- Four per robot, 1,200 a year: each anchors one end of a lift belt on a sliding arm.
- Belt: 20 mm wide, 5 mm pitch, teeth toward the arm, pitch line 8.1 mm above the arm's flat face. Its lands lie 0.6 mm below the pitch line.
- A 40 x 40 mm cap presses on the belt's back with four M4 screws at 22 x 30 mm.
- The arm has two M5 threads, 24 mm apart across the belt, beyond the belt's end: by 23.5 mm where the plate stays fixed, and by 19 mm where it slides, at mid-travel.
- The same piece serves both ends. At one end it bears against its screws; at the other it must move 8 mm to tension the belt.
- There, an M4 screw pulls it from beyond, on the belt's centreline and 3.75 mm above the arm's face.
- Tension 1000 N, up to 2.4 kN in an emergency stop.

The belt's height sets the thickness: 8.1 less 0.6 leaves 7.5 mm. Eight grooves hold the belt, so at 2.4 kN each tooth takes 300 N. A ball mill cuts them right across the raised strip under the belt.

Beside the belt the plate is lowered by 2.5 mm, which leaves 5 mm for the cap's M4 threads. I choose S235 so that this short thread holds; zinc plating protects it.

A tail carries the plate on the arm. Its two slots are 14 long and 5.5 wide, and give 9 mm of travel on M5 screws. At the fixed end, the screws stand at the slots' outer ends and the plate bears on them. At the other end, the screws clamp after tensioning. An M4 thread, 18 deep in the tail's end, takes the tensioning screw; 1000 N on its 8.8 mm² is 114 MPa.

The whole piece is 72 x 40.

The model, in build123d:

```python
"""Lift belt plate."""

import math
from collections import namedtuple
from itertools import product as combinations_of
from build123d import *

RIGHT = (1, 0, 0)
BACK = (0, 1, 0)
UP = (0, 0, 1)
CUT = Mode.SUBTRACT


def pm(half, about=0):
    """Two values, half to each side."""
    return about - half, about + half


def grid(*coordinates):
    """All points with these x, y and z; each is a number or several."""
    return list(combinations_of(*(c if isinstance(c, (tuple, list)) else (c,) for c in coordinates)))


def row(count, pitch, about=0):
    return [about + (k - (count - 1) / 2) * pitch for k in range(count)]


Thread = namedtuple("Thread", "pitch core clear sink head key")
METRIC = {3: Thread(0.5, 2.5, 3.4, 6.5, 5.5, 2.5), 4: Thread(0.7, 3.3, 4.5, 7.5, 7, 3), 5: Thread(0.8, 4.2, 5.5, 9.5, 8.5, 4),
          6: Thread(1, 5, 6.6, 11, 10, 5), 8: Thread(1.25, 6.8, 9, 14, 13, 6), 16: Thread(2, 14, 18, 26, 24, 14)}
Belt = namedtuple("Belt", "pitch back land groove deep")
HTD5 = Belt(5, 1.2, 0.6, 3, 2.2)
Jaw = namedtuple("Jaw", "belt band length width thick along across screw cap")
LIFT_JAW = Jaw(HTD5, 20, 40, 40, 7.5, 22, 30, 4, 3)
JAW_TAIL = (26, 52)
JAW_TAIL_SCREWS = (39, pm(12))
JAW_SLIDE = 4.5


def slab(x, y, z, mode=Mode.ADD):
    """A box between three pairs of limits."""
    with Locations((sum(x) / 2, sum(y) / 2, sum(z) / 2)):
        Box(abs(x[1] - x[0]), abs(y[1] - y[0]), abs(z[1] - z[0]), mode=mode)


def facing(points, normal):
    return Locations(*[Plane(p, z_dir=normal).location for p in points])


def boss(points, normal, d, height, mode=Mode.ADD):
    with facing(points, normal):
        Cylinder(d / 2, height, align=(Align.CENTER, Align.CENTER, Align.MIN), mode=mode)


def drill(points, normal, d, depth):
    """Holes into the face that looks along normal."""
    boss(points, -Vector(normal), d, depth, CUT)


def tap(points, normal, m, depth):
    """Blind tapped holes, drilled three pitches deeper than the thread."""
    drill(points, normal, METRIC[m].core, depth + 3 * METRIC[m].pitch)
    drill(points, normal, m, depth)


def outline(corners):
    """A face through corners (u, v) or (u, v, radius)."""
    points, turns = [Vector(c[0], c[1]) for c in corners], []
    for k, corner in enumerate(corners):
        here, radius = points[k], corner[2] if len(corner) > 2 else 0
        back, on = (points[k - 1] - here).normalized(), (points[(k + 1) % len(points)] - here).normalized()
        half = math.radians(back.get_angle(on)) / 2
        turns.append([here + back * (radius / math.tan(half)), here + (back + on).normalized() * (radius / math.sin(half) - radius),
                      here + on * (radius / math.tan(half))] if radius else [here])
    edges = []
    for turn, following in zip(turns, turns[1:] + turns[:1]):
        if len(turn) == 3:
            edges.append(Edge.make_three_point_arc(*turn))
        if (turn[-1] - following[0]).length > 1e-6:
            edges.append(Edge.make_line(turn[-1], following[0]))
    return Face(Wire(edges))


def oblong(u, v, radius=0):
    return [(u[0], v[0], radius), (u[1], v[0], radius), (u[1], v[1], radius), (u[0], v[1], radius)]


def prism(axis, corners, span, mode=Mode.ADD):
    """An outline extruded along an axis. Its corners are (y, z) along x, (x, z) along y and (x, y) along z."""
    plane, way = {"x": (Plane.YZ, RIGHT), "y": (Plane.XZ, BACK), "z": (Plane.XY, UP)}[axis]
    sketch = corners if isinstance(corners, Face) else outline(corners)
    extrude(Pos(Vector(way) * span[0]) * (plane * sketch), amount=span[1] - span[0], dir=way, mode=mode)


def jaw_holes(jaw, z):
    return grid(pm(jaw.along / 2), pm(jaw.across / 2), z)


def jaw_grooves(jaw):
    return row(jaw.length // jaw.belt.pitch, jaw.belt.pitch)


def jaw_flank(jaw):
    return -jaw.belt.deep - 0.3


def toothed_jaw(jaw):
    """A clamp plate with the belt's tooth form: the belt runs along x and its lands lie on z = 0."""
    belt = jaw.belt
    slab(pm(jaw.length / 2), pm(jaw.width / 2), (-jaw.thick, jaw_flank(jaw)))
    slab(pm(jaw.length / 2), pm(jaw.band / 2), (-jaw.thick, 0))
    for x in jaw_grooves(jaw):
        prism("y", oblong(pm(belt.groove / 2, x), (-belt.deep, belt.groove), belt.groove / 2), pm(jaw.width / 2), CUT)


with BuildPart() as plate:
    toothed_jaw(LIFT_JAW)
    slab((LIFT_JAW.length / 2, JAW_TAIL[0]), pm(LIFT_JAW.width / 2), (-LIFT_JAW.thick, jaw_flank(LIFT_JAW)))
    slab(JAW_TAIL, pm(LIFT_JAW.width / 2), (-LIFT_JAW.thick, 0))
    tap([(JAW_TAIL[1], 0, -LIFT_JAW.thick / 2)], RIGHT, 4, 18)
    drill(jaw_holes(LIFT_JAW, 0), UP, LIFT_JAW.screw, LIFT_JAW.thick)
    for x, y in grid(*JAW_TAIL_SCREWS):  # slots: the plate slides to tension the belt
        prism("z", oblong(pm(JAW_SLIDE + 2.5, x), pm(2.75, y), 2.75), (-LIFT_JAW.thick, 0), CUT)

result = plate.part
```
